- Holds a sliding arm at one end of a wheelchair drive's crossbar.
- Datum: a crosswise M6 mounting screw on the tube's axis; x outward, rising at 6.5°, y rearward.
- Crossbar: a channel 26.2 mm high inside covers front, top and bottom, from x = -17 to about 28; a cast bracket's face lies at y = 12.7 behind it, and the sleeve's back is welded to that.
- Plug: aluminium, 20 mm square, glued into the bore from x = -17 to 6; the mounting screw clamps through it.
- Arm: solid bar, 18 deep, 20 high, front face at y = -10. Its inner end is at x = 86 fully out; pushed in, the clamp on it comes to x = 137. A 4 mm pin in it, at x = 92 fully out, stands out behind to y = 10.1 and stops on the end of the strip.
- Behind the bar from x = 94: a loose 2 mm steel strip, to be adjusted until nothing shakes, with an M4 keeper at x = 113.
- Width lock: a forked lever (gap 6.6) on a 4 mm pin at x = 126, y = -18.3, pressing two 5.5 mm pads at z = ±6.7.
- Twist: 76 N m.
- Wet use; 1,200 a year.

The arm needs a long straight bore, with thick metal behind it for threads and a lug in front for the lever. All of these can share one section, so the sleeve is extruded in 6061-T6, which also welds to the bracket. The welded parts are then heat-treated to T6 as one.

The bore is 20.4 mm square. The bar and strip fill 20 mm of its depth, and the adjusting screws take up the rest. The back is 10 mm thick for four M6 screws, at x = 99 and 127 and 7 mm above and below the middle. Two of them and the front wall resist the twist: 76 N m / 16.5 mm / 2 = 2.3 kN a screw. A plain 2.5 mm wall would hold too little thread.

Where the crossbar needs a flat tube, the thick back is milled away. The front rib is milled off too, except for a 9 mm lug. The sleeve ends at x = 133, so 47 mm of arm stays inside at full reach and the clamp still clears it when pushed in.

The sleeve slopes down to the glued plug. Without a drain, rain that runs down the arm into the bore would stand some 14 mm deep there and could freeze. So a 4 mm hole goes through top and underside at x = 32, just clear of the crossbar. The same sleeve lies the other way up on the other side, so either end of the hole can be the drain, and rain that enters at the top runs out below. About 3 mm of water stays at the plug. It can still freeze, and then holds up an arm that is pushed in past the drain until it thaws.

The part in build123d (millimetres):

```python
"""Sleeve. An extrusion, whose front rib is milled away but for the cam's lug, and whose thick back but for the gib's screws."""

from build123d import *

SLEEVE, SLEEVE_WALL, SLEEVE_R, SLEEVE_FROM, SLEEVE_TO = 25.4, 2.5, 2, -17, 133
ARM = 20
ARM_PIN_AT = 92
SPINE_BACK = 20.5
GIB_SCREW_X = (99, 127)
GIB_SCREW_Z = 7
KEEPER_AT = sum(GIB_SCREW_X) / 2
CAM_AT = 126
CAM_R = 4.3
CAM_THROW = 0.8
CAM_PAST = 0.2
CAM_REST, CAM_LUG = CAM_R + CAM_THROW + 0.5, (9, 6.2, 9.6)  # from the cam's pin to the sleeve's face; the lug in its fork: length, width, height
CAM_PAD_HOLE = 6
CAM_PAD_Z = 6.7
DRAIN_D, DRAIN_X = 4, 32  # just outside the crossbar
PITCH = {2: 0.4, 3: 0.5, 4: 0.7, 5: 0.8, 6: 1}
SIDES = (1, -1)  # above, below the axis
CAM_ON_SLEEVE = Pos(CAM_AT, -SLEEVE / 2 - CAM_REST, 0)


def outline(points, plane=Plane.XY):
    """A polygon; a third number rounds that corner, or chamfers it if it is negative."""
    with BuildSketch(plane) as sketch:
        Polygon(*[p[:2] for p in points], align=None)
        for x, y, size in (p for p in points if len(p) == 3):
            corner = sketch.vertices().sort_by_distance((x, y, 0))[0]
            fillet(corner, size) if size > 0 else chamfer(corner, -size)
    return sketch.sketch


def section(points):
    """Half a section, radius and height, to revolve about z."""
    return outline(points, Plane.XZ)


def bored(steps):
    """A hole from the current place downward, given as radii and depths."""
    points = [(0, 0), *((r, -depth) for r, depth in steps)]
    BasePartObject(Solid.revolve(section(points).face(), 360, Axis.Z), mode=Mode.SUBTRACT)


def drilled(d, depth):
    bored([(d / 2, 0), (d / 2, depth), (0, depth + 0.3 * d)])


def tapped(d, depth, spare=3):
    """Drilled some pitches past the thread."""
    core, deep = d - PITCH[d], depth + spare * PITCH[d]
    bored([(d / 2, 0), (d / 2, depth), (core / 2, depth), (core / 2, deep), (0, deep + 0.3 * core)])


LUG_FRONT, BORE_HALF = -SLEEVE / 2 - CAM_LUG[2], SLEEVE / 2 - SLEEVE_WALL
SLEEVE_SIDE = [(LUG_FRONT, CAM_LUG[1] / 2), (-SLEEVE / 2, CAM_LUG[1] / 2), (-SLEEVE / 2, SLEEVE / 2, SLEEVE_R), (SPINE_BACK, SLEEVE / 2, SLEEVE_R)]  # y, z
SLEEVE_SECTION = [(y, -z, *r) for y, z, *r in SLEEVE_SIDE] + SLEEVE_SIDE[::-1]
SLEEVE_BORE = [(-ARM / 2, -BORE_HALF), (2 * BORE_HALF - ARM / 2, -BORE_HALF), (2 * BORE_HALF - ARM / 2, BORE_HALF), (-ARM / 2, BORE_HALF)]
SLEEVE_HOLE = Location((0, -SLEEVE / 2, 0), (90, 0, 0))
PAD_HOLES = [Location((CAM_AT + CAM_PAST, -SLEEVE / 2, s * CAM_PAD_Z), (90, 0, 0)) for s in SIDES]
GIB_SCREWS = [Location((x, SPINE_BACK, s * GIB_SCREW_Z), (-90, 0, 0)) for x in GIB_SCREW_X for s in SIDES]
KEEPER, SPINE_WALL = Location((KEEPER_AT, SPINE_BACK, 0), (-90, 0, 0)), SPINE_BACK - SLEEVE_BORE[1][0]

with BuildPart() as sleeve:
    with BuildSketch(Plane.YZ.offset(SLEEVE_FROM)):
        add(outline(SLEEVE_SECTION))
        add(outline(SLEEVE_BORE), mode=Mode.SUBTRACT)
    extrude(amount=SLEEVE_TO - SLEEVE_FROM)
    for x0, x1, y0, y1 in ((SLEEVE_FROM, CAM_AT - CAM_LUG[0] / 2, LUG_FRONT, -SLEEVE / 2), (CAM_AT + CAM_LUG[0] / 2, SLEEVE_TO, LUG_FRONT, -SLEEVE / 2), (SLEEVE_FROM, ARM_PIN_AT, SLEEVE / 2, SPINE_BACK)):
        with Locations(((x0 + x1) / 2, (y0 + y1) / 2, 0)):
            Box(x1 - x0, y1 - y0, SLEEVE, mode=Mode.SUBTRACT)
    with Locations(CAM_ON_SLEEVE):
        Cylinder(2.03, CAM_LUG[1], mode=Mode.SUBTRACT)
    with Locations(SLEEVE_HOLE):
        drilled(6.6, SLEEVE)
    with Locations(*PAD_HOLES):
        drilled(CAM_PAD_HOLE, (SLEEVE - ARM) / 2)
    with Locations(*GIB_SCREWS):
        tapped(6, SPINE_WALL)
    with Locations(KEEPER):
        tapped(4, SPINE_WALL)
    with Locations((DRAIN_X, 0, SLEEVE / 2)):
        drilled(DRAIN_D, SLEEVE)  # through top and underside, as the other side's sleeve lies the other way up

result = sleeve.part
```
